A plate sealer's control panel needs a skin that keeps liquid off two key switches and still lets them work. Positions are from the knob's axis, with v running up the panel.

- It is glued to the floor of a recess 1.2 mm deep. The recess's sides run from x ±57.5 at v −29 to x ±69 at v 73, then in to x ±59 at v 81.5. Arcs close it at v −36 and v 87.
- A 6 mm shaft passes through at the origin, under a 40 mm knob that comes within 1 mm of the recess floor when pushed.
- Switch stems at x ±45, v 0 end level with the recess floor, in 18 mm holes. They need 2.5 N and travel 0.3 mm.
- The display's view, 64 × 32 mm at v 51, stays clear. A separate window will lie over it.
- Gloved fingers press with at most 6 N.
- Wiped with 70% ethanol.
- Yearly need: 1,000.

The keys decide the thickness. The film runs unbroken over both switches and is glued down all round them, so a wet cloth cannot wet them, but each press must then bend it.

For a film held round an 18 mm hole and pushed in 0.3 mm, the bending force is 16π × D × 0.3 / 9². PET 0.2 mm thick has D = 2.9 N mm, which gives 0.5 N. Stretching adds some more, and the switch takes 2.5 N. I estimate 3.7 N in all, to be tested. At 0.5 mm the bending alone would take over 8 N, above the 6 N allowed.

The outline follows the recess with a 0.2 mm gap, so the film drops in without buckling. There are only two openings:
- 64 × 32 mm for the display, which the separate window closes.
- 10 mm for the shaft, which leaves 2 mm all round and is hidden by the knob.

The part is flat, so it is laser-cut from film and needs no tool.

CAD program (CadQuery, mm):

```python
"""Overlay. Runs unbroken over both keys, and lies on the stems of their switches."""

import cadquery as cq


def sides(*points):
    """The points, then their mirror images across the middle plane."""
    return [(s * x, *rest) for s in (1, -1) for x, *rest in points]


overlay_t = 0.2
recess_foot, recess_shoulder, recess_brow, recess_sag, recess_crown = (57.5, -29), (69, 73), (59, 81.5), -36, 87
display_v = 51
display_size = (64, 32)


def recess_outline(gap=0):
    outline = (
        cq.Workplane("XY")
        .moveTo(*recess_foot)
        .lineTo(*recess_shoulder)
        .lineTo(*recess_brow)
        .threePointArc((0, recess_crown), sides(recess_brow)[1])
        .lineTo(*sides(recess_shoulder)[1])
        .lineTo(*sides(recess_foot)[1])
        .threePointArc((0, recess_sag), recess_foot)
        .close()
    )
    return outline.offset2D(-gap, "intersection") if gap else outline


display_window = (
    cq.Workplane("XY")
    .center(0, display_v)
    .rect(*display_size)
    .extrude(overlay_t)
    .edges("|Z")
    .fillet(2)
)

overlay = (
    recess_outline(0.2)
    .extrude(overlay_t)
    .cut(display_window)
    .cut(cq.Workplane("XY").circle(5).extrude(overlay_t))
)

result = overlay
```
